- Job: end stop for the turning column of a robot arm. It slides so that the column can complete a half turn either way.
- Datum: middle of the channel floor, at mid travel. X points to the column's axis, Y along the channel, Z up.
- Channel in the base: 44 mm wide in X, 312 long, 22 deep, corners R10. Travel: 86 mm each way.
- A fixed strip covers the channel at X below -10; its underside is at Z 22, its top at Z 32. Forward of the channel the base's top lies at Z 25.
- Buffers on the column push from either side in Y. Their faces span X 30 to 96 and Z 29 to 89.
- The column's skirt turns past at X 102.
- Load: 29 kN along Y, either way, seldom.
- Indoors, with workshop dust and splashes.
- 400 a year.

The buffers push well forward of the channel and above it, so the piece needs a long foot, a post and an arm. Sand-cast ductile iron gives that shape with little milling.

The travel leaves 140 mm for the foot. It is milled to 43.6 mm wide, 0.2 mm clear on each side. A ledge along its rear edge is milled at 21.7 mm, so the strip holds the foot down with 0.3 mm of play.

The arm is 42 mm thick and stands from Z 29 to 80. It ends at X 94, 8 mm short of the skirt. With 29 kN at X 62, bending where the post ends is 29,000 × 43 / (51 × 42² / 6) = 83 MPa, which ductile iron bears.

A 26 mm thick rib widens the post from 42 mm near the top to about 128 at the foot, because the push also tips the piece along the channel. The pattern parts in the arm's middle plane, with 1 to 1.5° of draft.

The model, in CadQuery:

```python
"""Sliding stop."""

import math
import cadquery as cq

DRAFT = 1.5  # degrees, on sand castings
STOCK = 3  # machining allowance


def tan(a):
    return math.tan(math.radians(a))


STOP_Z = 250
STOP_LENGTH = 140
STOP_WIDTH = 44
KEEPER_Z = 272
STOP_FOOT_HEIGHT = KEEPER_Z - STOP_Z - 0.3
STOP_NOSE_HALF = 21
STOP_DRAFT = 1  # degrees, on the foot and the nose


def nose_section(y):
    """The outline of the nose at a distance from its middle, drawn in by the draft."""
    d = abs(y) * tan(STOP_DRAFT)
    return (
        cq.Workplane("XZ", origin=(0, y, 0))
        .moveTo(94 - d, 35)
        .lineTo(94 - d, 74)
        .tangentArcPoint((88, 80 - d), relative=False)
        .lineTo(-2, 80 - d)
        .tangentArcPoint((-8 + d, 74), relative=False)
        .lineTo(-8 + d, 12)
        .tangentArcPoint((-5, 9 + d), relative=False)
        .lineTo(17, 9 + d)
        .tangentArcPoint((20 - d, 12), relative=False)
        .lineTo(20 - d, 25)
        .tangentArcPoint((24, 29 + d), relative=False)
        .lineTo(88, 29 + d)
        .tangentArcPoint((94 - d, 35), relative=False)
        .close()
        .val()
    )


# foot: machined all round and below, its top left as cast except for the ledge
half = STOP_LENGTH / 2 + STOCK
top = STOP_FOOT_HEIGHT + STOCK
foot = (
    cq.Workplane("YZ", origin=(-STOP_WIDTH / 2 - STOCK, 0, 0))
    .polyline([
        (-half, 0),
        (half, 0),
        (half, top - half * tan(STOP_DRAFT)),
        (0, top),
        (-half, top - half * tan(STOP_DRAFT)),
    ])
    .close()
    .extrude(STOP_WIDTH + 2 * STOCK)
)
foot = foot.intersect(
    cq.Workplane("XY", origin=(0, 0, -STOCK))
    .rect(STOP_WIDTH - 0.4, STOP_LENGTH)
    .extrude(top + 3 * STOCK)
    .edges("|Z")
    .fillet(11)
)
ledge = (
    cq.Workplane("XY", origin=(-21, 0, STOP_FOOT_HEIGHT))
    .rect(24, STOP_LENGTH + 30)
    .extrude(5)
)
foot = foot.cut(ledge)

# nose
nose = cq.Workplane(
    obj=cq.Solid.makeLoft(
        [nose_section(y) for y in (-STOP_NOSE_HALF, 0, STOP_NOSE_HALF)], True
    )
)

# web
d = 64 * tan(DRAFT)
web = (
    cq.Workplane("XY", origin=(0, 0, 10))
    .polyline([(19, 0), (19 - d, 64), (-7 + d, 64), (-7, 0), (-7 + d, -64), (19 - d, -64)])
    .close()
    .extrude(66)
    .intersect(
        cq.Workplane("YZ", origin=(-20, 0, 0))
        .polyline([(-66, 20), (66, 20), (18, 76), (-18, 76)])
        .close()
        .extrude(50)
    )
)

result = foot.union(nose).union(web)
```
